- Job: spread the pull of a metal anchor over the nylon floor of a prosthetic socket, from the inside.
- Datum: the anchor's axis at the top of its boss, z = 0. The boss is 35 mm across and level with the nylon round it.
- The boss has four blind M6 threads, 14 mm deep, on a 20 mm circle, at 45 degrees to the fore-and-aft line.
- Room: 34 mm from the axis to the rear, 42 mm to each side, more in front. The plate is sunk in the nylon floor, in a printed recess 8 mm deep that follows its outline with 0.25 mm of play all round, filled with epoxy. A foam pad lies on top, so nothing may stand proud.
- The plate must not turn in the nylon, which creeps under steady pressure and dislikes sharp corners.
- Load each step: 1,471 N along the leg and a bending moment of 145 Nm.
- 300 a year.

The plate rests on the metal boss, so the screws keep their preload when the nylon creeps. What it needs is area and a shape that can't turn: an oblong of 68 x 60 mm, long side across the leg, where there is more room. Its rear edge lies 30 mm from the axis.

I cut it by laser from 8 mm sheet of 5052 aluminium. Milling then rounds the lower edge to 2 mm, so that no sharp corner presses into the nylon, and sinks the four 6.6 mm holes to 13.4 mm. The screw heads end flush under the pad. The holes lie 14.1 mm apart, which leaves 0.7 mm between the countersinks, and 4.6 mm of full-width metal remains below them.

The part in CadQuery (millimetres):

```python
"""Backing plate."""

import math
import cadquery as cq


def polar(centre, radius, angle):
    return centre[0] + radius * math.cos(math.radians(angle)), centre[1] + radius * math.sin(math.radians(angle))


SET_SCREW_ANGLES = (0, 90, 180, 270)
BACKING_SIZE, BACKING_THICK, BACKING_EDGE = (68, 60), 8, 2  # oblong, so that its recess keys the anchor against turning
ANCHOR_SCREW = 6
ANCHOR_SCREW_HEAD = 13.44
ANCHOR_SCREWS = [polar((0, 0), 10, angle + 45) for angle in SET_SCREW_ANGLES]


plate = (
    cq.Workplane("XY")
    .slot2D(BACKING_SIZE[0], BACKING_SIZE[1], 90)
    .extrude(BACKING_THICK)
    .faces("<Z")
    .edges()
    .fillet(BACKING_EDGE)
    .faces(">Z")
    .workplane(origin=(0, 0, BACKING_THICK))
    .pushPoints(ANCHOR_SCREWS)
    .cskHole(ANCHOR_SCREW + 0.6, ANCHOR_SCREW_HEAD, 90)
)

result = plate
```
